The outer arm of a robot is an open tub. Close its top ahead of the elbow motor, flush with the rim. Positions run from the elbow axis toward the tool.

- Seat: a recess 3 mm deep and 202 wide, with a 111 mm radius round the elbow, ending at 471. Its front corners have a 10 mm radius, and 34 mm radii blend its sides into the round at the elbow. A second cover starts at 0.
- Elbow motor: 110 mm square on the axis.
- Two more motors rise at 283 and 400. The screws of their plates and tension bar, between 218 and 425 and 64 to each side, must be reachable with this part in place, and so must the jack bolts that tension their belts, with heads at 209 and 444, 42 to each side. Leads run down into the arm beside these motors and, at about 150, behind them.
- A box cover stands on top: brackets with M5 screws into the arm at 124 and 430, 88 to each side; a rear sheet with two M5 at 114, 40 to each side, where there is no arm below.
- M10 lifting eyes at 72, 88 to each side.
- M4 threads for this part: at 258, 88 to each side, and at 39, 95 to each side.

It must be earthed. 300 a year.

With a flush recess of 3 mm, the deck is 3 mm sheet: 5052, laser-cut and powder-coated. It follows the recess with 0.3 mm of play and is cut out 111 mm wide round the elbow motor.

A window of 319 × 144 mm lets the two motors and the leads through and leaves all the slot screws and jack bolts free, so belts can be tensioned without lifting the deck. What remains is a frame, carried along both edges by the arm.

Four countersunk M4 screws hold it. Their countersinks are left bare when it is coated, and they earth it. The bracket screws pass through 5.5 mm holes into the arm and clamp the deck as well. At the rear sheet there is nothing below to thread into, so the deck has 6.4 mm holes for pressed-in M5 nuts. Two 11 mm holes pass the lifting eyes.

The upper outer edge is broken by 0.3 mm, because hands meet it. So are the window's edges, above and below: hands reach past them to the screws and leads run through, and edges left sharp from the laser could cut both. All are broken before the deck is coated.

CAD program (build123d, mm):

```python
"""Arm deck. The origin lies on the elbow axis at the deck's underside, and the tool lies toward -x.

DECK_WINDOW, HOOD_L, J4_X and BOX_X run from the tool's axis toward the elbow.
"""

import math
from dataclasses import dataclass
from build123d import *

UP, DOWN = (0, 0, 1), (0, 0, -1)
PITCH = {3: 0.5, 4: 0.7, 5: 0.8, 6: 1, 8: 1.25, 10: 1.5, 12: 1.75, 16: 2}
CLEAR = {3: 3.4, 4: 4.5, 5: 5.5, 6: 6.6, 8: 9, 10: 11}
SINK = {4: 9, 5: 11.2, 6: 13.5}  # countersinks for ISO 10642
EDGE_BREAK = 0.3
DRILL_POINT = 140
REAM_STOCK = 0.2


@dataclass(frozen=True)
class Holes:
    """A pattern of like holes. They start at `mouths` and run `depth` along `way`."""

    kind: str  # "drill" (through), "flat" (flat-bottomed), "tap" or "ream"
    d: float
    mouths: list
    depth: float
    way: tuple | list = DOWN  # one direction, or one for each mouth
    through: bool = False
    head: tuple = (0, 0)  # counterbore: across, deep
    sink: float = 0  # countersink, across
    fine: float = 0  # pitch, where it isn't the coarse one

    @property
    def pitch(self):
        return self.fine or PITCH[self.d]

    @property
    def pilot(self):
        """The drill that goes before a tap or reamer: diameter, depth."""
        if self.kind == "tap":
            return round(self.d - self.pitch + 0.01, 1), self.depth + 2.5 * self.pitch
        return self.d - REAM_STOCK, self.depth + 1.5

    def each(self):
        ways = self.way if isinstance(self.way, list) else [self.way] * len(self.mouths)
        return [(Vector(mouth), Vector(way)) for mouth, way in zip(self.mouths, ways)]

    def flat(self):
        return [mouth[:2] for mouth in self.mouths]


def polar(r, degrees, at=(0, 0)):
    return at[0] + r * math.cos(math.radians(degrees)), at[1] + r * math.sin(math.radians(degrees))


def pair(x, y):
    return [(x, -y), (x, y)]


def four(x, y, at=(0, 0)):
    return [(at[0] + u, at[1] + v) for u in (-x, x) for v in (-y, y)]


def on(z, points):
    return [(x, y, z) for x, y in points]


def slope(degrees):
    return math.tan(math.radians(degrees))


def belt_centres(pitch, teeth, large, small):
    """The distance between two pulleys that an endless belt fits."""
    r1, r2, centres = large * pitch / math.tau, small * pitch / math.tau, pitch * teeth / 3
    for _ in range(8):
        a = math.asin((r1 - r2) / centres)
        centres = (pitch * teeth - r1 * (math.pi + 2 * a) - r2 * (math.pi - 2 * a)) / (2 * math.cos(a))
    return centres


@dataclass(frozen=True)
class Servo:
    frame: float
    pilot: float
    pcd: float
    screw: int
    shaft: float
    shaft_l: float
    flange: float
    stator_end: float  # lengths run back from the flange's face
    bracket_end: float
    length: float
    socket: float  # how far the terminal box stands out
    plug: tuple  # long, wide
    plug_ahead: bool = False  # the plug sits on the box's face, and not on its flank


@dataclass(frozen=True)
class Belt:
    pitch: float
    teeth: int
    width: float
    driven: int  # teeth of the pulleys
    driver: int
    back: float
    land: float
    tooth: tuple  # half a tooth: along the belt, below the land
    groove: tuple  # mouth, bottom, depth, corner radius

    @property
    def centres(self):
        return belt_centres(self.pitch, self.teeth, self.driven, self.driver)


OUTER_L = 650
J2_SERVO = Servo(110, 95, 130, 8, 19, 45, 12, 92, 131, 180, 22, (36, 20))
ROLL_BELT = Belt(8, 125, 30, 44, 22, 1.55, 0.69, ((0.96, 3.16), (1.76, 2.6), (2.37, 1.55), (2.6, 0)), (5.5, 5, 3.5, 2))
EYE_THREAD = 10
MOTOR_SLOTS = (25, 64)
J4_X = ROLL_BELT.centres
OUTER_W = 105
OUTER_REAR_R = 115
OUTER_BLEND = 30
HOOD_L = 179
CLINCH_HOLE = {4: 5.4, 5: 6.4, 6: 8.7}
BOX_X = 373
BOX_L = 354
BOX_BACK_SCREW_Y = 40
BOX_BACK_FOOT = 14
BRACKET_FOOT_X = 153
BRACKET_SCREW_Y = 88


def from_nose(points):
    return [(x - OUTER_L, y) for x, y in points]


DECK_T, DECK_INSET, DECK_GAP, DECK_FRONT, DECK_CORNER = 3, 4, 0.3, HOOD_L - OUTER_L, 10
DECK_WINDOW = (199, 518, 72)
BRACKET_SCREWS = from_nose(four(BRACKET_FOOT_X, BRACKET_SCREW_Y, (BOX_X, 0)))
BOX_BACK_SCREWS = from_nose(pair(BOX_X + BOX_L / 2 - BOX_BACK_FOOT, BOX_BACK_SCREW_Y))
ARM_DECK_SCREWS = from_nose(pair(J4_X + MOTOR_SLOTS[0], BRACKET_SCREW_Y)) + [polar(103, a) for a in (112.5, -112.5)]
ELBOW_EYES = pair(-72, BRACKET_SCREW_Y)  # an eye turns clear of the box cover and the motor; the holes are plugged in use
LOW = (Align.CENTER, Align.CENTER, Align.MIN)
CUT = Mode.SUBTRACT


def disc(d, z0, z1, *points, mode=Mode.ADD):
    """Upright cylinders from z0 to z1."""
    with Locations(*[(x, y, min(z0, z1)) for x, y in points or [(0, 0)]]):
        Cylinder(d / 2, abs(z1 - z0), align=LOW, mode=mode)


def half_section(rows):
    """The section of a round piece, from rows of (diameter, z) or (diameter, z, corner radius)."""
    with BuildSketch(Plane.XZ) as section:
        with BuildLine():
            Polyline(*[(row[0] / 2, row[1]) for row in rows], close=True)
        make_face()
        for d, z, radius in (row for row in rows if len(row) == 3):
            fillet(section.vertices().sort_by_distance((d / 2, z, 0))[0], radius)
    return section.sketch


def turn(rows, at=(0, 0), mode=Mode.ADD):
    revolve(Pos(*at) * half_section(rows), Axis((*at, 0), UP), mode=mode)


def turned(rows):
    with BuildPart() as part:
        turn(rows)
    return part.part


def prism(sketch, z0, z1, taper=0, mode=Mode.ADD):
    """A sketch drawn from z0 to z1, narrowing by `taper` degrees."""
    extrude(Pos(0, 0, z0) * sketch, abs(z1 - z0), dir=UP if z1 > z0 else DOWN, taper=taper, mode=mode)


def rounded(length, width, radius, at=(0, 0)):
    with BuildSketch() as shape:
        with Locations(at):
            RectangleRounded(length, width, radius)
    return shape.sketch


def drill(*patterns):
    """Cuts patterns of holes. Blind tapped and reamed holes end in their pilot drill's point."""
    for holes in patterns:
        top = max(holes.head[0], holes.sink, holes.d)
        rows = [(0, 0.2), (top, 0.2)]
        if holes.head[0]:
            rows += [(top, -holes.head[1]), (holes.d, -holes.head[1])]
        if holes.sink:
            rows += [(top, 0), (holes.d, (holes.d - top) / 2)]
        rows.append((holes.d, -holes.depth))
        if holes.kind in ("tap", "ream") and not holes.through:
            d, depth = holes.pilot
            rows += [(d, -holes.depth), (d, -depth), (0, -depth - d / 2 / slope(DRILL_POINT / 2))]
        else:
            rows.append((0, -holes.depth))
        cutter = turned(rows)
        with Locations(*[Plane(mouth, z_dir=-way).location for mouth, way in holes.each()]):
            add(cutter, mode=CUT)


def barbell(front_r, rear_r, length, half_width, blend):
    """The plan of an arm: a round end on the origin, another at -length, and a beam blended into those that are wider."""
    with BuildSketch() as plan:
        Circle(rear_r)
        with Locations((-length, 0)):
            Circle(front_r)
        Rectangle(length, 2 * half_width, align=(Align.MAX, Align.CENTER))
        fillet([v for v in plan.vertices() if abs(abs(v.Y) - half_width) < 1e-4 and -length + 1 < v.X < -1], blend)
    return plan.sketch


def outer_plan(inset):
    return barbell(OUTER_W - inset, OUTER_REAR_R - inset, OUTER_L, OUTER_W - inset, OUTER_BLEND + inset)


def deck_plan(inset):
    with BuildSketch() as plan:
        add(outer_plan(inset))
        with Locations((DECK_FRONT + inset - DECK_INSET, 0)):
            Rectangle(OUTER_L, 4 * OUTER_W, align=(Align.MAX, Align.CENTER), mode=CUT)
        fillet(plan.vertices().group_by(Axis.X)[0], DECK_CORNER)
    return plan.sketch


def ledge_pocket(x0, x1, half):
    return rounded(x1 - x0, 2 * half, 11, ((x0 + x1) / 2 - OUTER_L, 0))


def deck_holes(points):
    return Holes("drill", CLEAR[4], on(DECK_T, points), DECK_T, sink=SINK[4])


def deck_half(side):
    """The deck ahead of the elbow (-1) or behind it (1); the two close round the motor."""
    with BuildSketch() as plan:
        add(deck_plan(DECK_INSET + DECK_GAP))
        with Locations((-side * (OUTER_L / 2 - DECK_GAP / 2), 0)):
            Rectangle(OUTER_L, 4 * OUTER_W, mode=CUT)
        RectangleRounded(J2_SERVO.frame + 1, J2_SERVO.frame + 1, 8, mode=CUT)
    return plan.sketch


with BuildPart() as deck:
    prism(deck_half(-1), 0, DECK_T)
    chamfer(deck.edges().group_by(Axis.Z)[-1], EDGE_BREAK)
    prism(ledge_pocket(*DECK_WINDOW), 0, DECK_T, mode=CUT)  # leaves the slot screws and jack bolts free
    window_wires = [wire for face in deck.faces().filter_by(Axis.Z) for wire in face.inner_wires()]
    chamfer([edge for wire in window_wires for edge in wire.edges()], EDGE_BREAK)  # above and below, for hands and leads
    disc(CLEAR[5], 0, DECK_T, *BRACKET_SCREWS, mode=CUT)
    disc(CLINCH_HOLE[5], 0, DECK_T, *BOX_BACK_SCREWS, mode=CUT)
    disc(CLEAR[EYE_THREAD], 0, DECK_T, *ELBOW_EYES, mode=CUT)
    drill(deck_holes(ARM_DECK_SCREWS))

result = deck.part
```
